- Job: the left lower edge member of a welded frame for a one-person multirotor. It also carries one motor ahead of the hull.
- Datum: x runs aft from the front post's centre; the rail's top is one level plane.
- On top: a motor on a 66 mm square plate at x −440; a 30 mm post at 0; 30 mm cross arms at 315, 1,165 and 2,015; diagonals at 714, 766, 1,212 and 1,968.
- Against the inner side: 30 mm deep cross members at −440, 0, 719 and 911, and seven clips for data leads.
- Skid brackets with M8 bolts at 60, 545, 1,425 and 1,995, bearing from below.
- Outer side: a 25 mm brace at −307, and from 0 aft two thin riveted panels that meet at 1,165.
- Three 4.5 mm motor leads enter near −378 and leave near −40.
- Loads: 155 N up at the motor; in a hard landing 1,000 N up at 545 and at 1,425.
- Dry indoor use. Two a year.

One straight member has to serve as motor boom, hull edge and skid mount, so I use a single 30 × 30 × 2 tube of weldable 6061-T6. It is sawn to 2,515 mm, from x −485 to 2,030, and drilled in a jig.

The leads run inside, through two 16 mm holes in the top wall. The aft hole is the weak section of the boom: 155 N × 400 mm / 1,230 mm³ = 50 MPa, under the 65 MPa I allow near welds.

The landing load at 1,425 acts between diagonals at 1,212 and 1,968. On free supports that gives 153 N m, or 81 MPa at the bolt's holes, in unwelded tube.

Each skid bolt has an 8.5 mm hole in the outer wall and a 12.2 mm hole in the inner one. The larger hole admits a sleeve, so the bolt cannot crush the tube. These holes lie at mid-height, where they cost little bending strength. Bolt and rivet holes are drilled after welding, since their mates span several tubes.

The model, in CadQuery:

```python
"""Lower left rail. x runs as in the brief; y and z start on the tube's axis, so its top is at z = 15 and its outer side at y = -15."""

import cadquery as cq

CLEAR = {3: 3.4, 4: 4.5, 5: 5.5, 6: 6.6, 8: 8.5}
RIVET_HOLE = 4.9
TUBE, TUBE_R = 30, 2
WALL = 2
FACE = TUBE / 2
NOSE_X, FIRST_ARM_X, ARM_PITCH = -440, 315, 850
ARM_X = tuple(FIRST_ARM_X + k * ARM_PITCH for k in range(3))
TAIL_X = ARM_X[-1] + FACE
OVERHANG = 45  # tube beyond a rotor's axis
LEAD_HOLE = 16
MOTOR_LEAD_X = 62
NOSE_LEAD_X = -40
RIVET_ROWS = ((35, 122, 10), (1200, 128, 7))  # first x, pitch and count, for the front and the rear panel
RAIL_RIVET_X = [first + pitch * k for first, pitch, count in RIVET_ROWS for k in range(count)]
STRUT_X = (545, 1425)
BRACKET_LENGTH = 70
BRACKET_X = (60, *STRUT_X, TAIL_X - BRACKET_LENGTH / 2)
SLEEVE_HOLE = 12.2
CLIP_X = (160, 480, 680, 950, 1370, 1590, 1810)


def square_tube(start, end):
    """Square tube that runs along x."""
    plane = cq.Workplane("YZ", origin=(start, 0, 0))
    outside = plane.rect(TUBE, TUBE).extrude(end - start).edges("|X").fillet(TUBE_R)
    hollow = plane.rect(TUBE - 2 * WALL, TUBE - 2 * WALL).extrude(end - start)
    return outside.cut(hollow)


def top_holes(xs, d):
    return (
        cq.Workplane("XY", origin=(0, 0, FACE))
        .pushPoints([(x, 0) for x in xs])
        .circle(d / 2)
        .extrude(-2 * WALL)
    )


def side_holes(xs, side, d):
    return (
        cq.Workplane("XZ", origin=(0, side * FACE, 0))
        .pushPoints([(x, 0) for x in xs])
        .circle(d / 2)
        .extrude(side * 2 * WALL)
    )


hand = -1  # the side that the panel lies on

result = (
    square_tube(NOSE_X - OVERHANG, TAIL_X)
    .cut(top_holes((NOSE_X + MOTOR_LEAD_X, NOSE_LEAD_X), LEAD_HOLE))
    .cut(side_holes(RAIL_RIVET_X, hand, RIVET_HOLE))
    .cut(side_holes(CLIP_X, -hand, RIVET_HOLE))
    # A lower rail also takes the skid's bolts.
    .cut(side_holes(BRACKET_X, hand, CLEAR[8]))
    .cut(side_holes(BRACKET_X, -hand, SLEEVE_HOLE))
)
```
